Design the support that hangs a small valve plate under a satellite's top deck. Technicians screw gas hoses to the plate's valves from the front.

Datum: the deck's underside, at the plate's rear face, on the support's centre line. All in mm.
- The deck has 5.5 holes 10, 30 and 50 behind the plate's rear face. M5 x 35 screws come down through its 21 thickness.
- The plate is 5 thick and spans 61 to 117 below the deck. Its two 5.5 holes are 71 and 107 down, and take M5 x 16 screws from the front.
- Valves sit 79 down and up to 87 to one side.
- A spanner puts 15 N m on a valve, about the front-to-back axis.
- Gas pipes come down 72 behind the plate, the nearest 27 to the side.
- One is needed a year.

The spanner tries to swing the support sideways, and the deck screws are all in one row, so the top face must be wide enough to pry against.

A piece of 60 x 15 flat bar in 6061-T6 does it. The 60 runs front to back and takes the three screws, the outer ones 10 mm from its edges. Sideways, 15 N m on a section 15 thick is 15,000/2,250 = 7 MPa. The screws pull with a lever of 7.5 mm, so about 670 N each.

It is sawn to 117, which ends flush with the plate's lower edge. All five holes are M5, threaded 16 deep and drilled to 19. The deck screws reach in 14 and the plate's 11, so none bottoms. With 7.5 to each side of the centre line, the bar stays well clear of the pipes. White paint finishes it.

The part in FreeCAD (millimetres):

```python
"""Service post. Hangs from the top deck along z, and carries the service bracket on its face x = 0."""

import FreeCAD as App
import Part
from FreeCAD import Vector

PITCH = {3: 0.5, 4: 0.7, 5: 0.8, 6: 1, 8: 1.25, 10: 1.5, 12: 1.75, 16: 2}  # ISO coarse
TOP_Z = 1330
SKIN, CORE = 0.5, 20
PANEL = CORE + 2 * SKIN
CEILING = TOP_Z - PANEL
SERVICE_H = 56
SERVICE_Z = 1220
SERVICE_POST_X, SERVICE_POST_W, SERVICE_POST_DEEP = 283, 15, 60
DOWN = Vector(0, 0, -1)


def tapped(origin, z, d, depth, drilled=0):
    """A thread from the origin downward against z, with the tap drill's hole under it."""
    inward = z * -1
    hole = Part.makeCylinder(d / 2, depth, origin, inward)
    if drilled:
        hole = hole.fuse(Part.makeCylinder(round(d - PITCH[d], 1) / 2, drilled, origin, inward))
    return hole


SERVICE_HOLES, SERVICE_POST_HOLES = [(SERVICE_POST_X, y) for y in (-18, 18)], [(x - SERVICE_POST_DEEP / 2, 0) for x in (-20, 0, 20)]
SERVICE_POST_L = CEILING - SERVICE_Z + SERVICE_H / 2
SERVICE_POST_THREADS = [*((Vector(x, y, 0), DOWN) for x, y in SERVICE_POST_HOLES), *((Vector(0, 0, CEILING - SERVICE_Z - y), Vector(1, 0, 0)) for _, y in SERVICE_HOLES)]

post = Part.makeBox(SERVICE_POST_DEEP, SERVICE_POST_W, SERVICE_POST_L, Vector(-SERVICE_POST_DEEP, -SERVICE_POST_W / 2, 0))
for origin, z in SERVICE_POST_THREADS:
    post = post.cut(tapped(origin, z, 5, 16, 19))

result = post.removeSplitter()
Part.show(result)
```
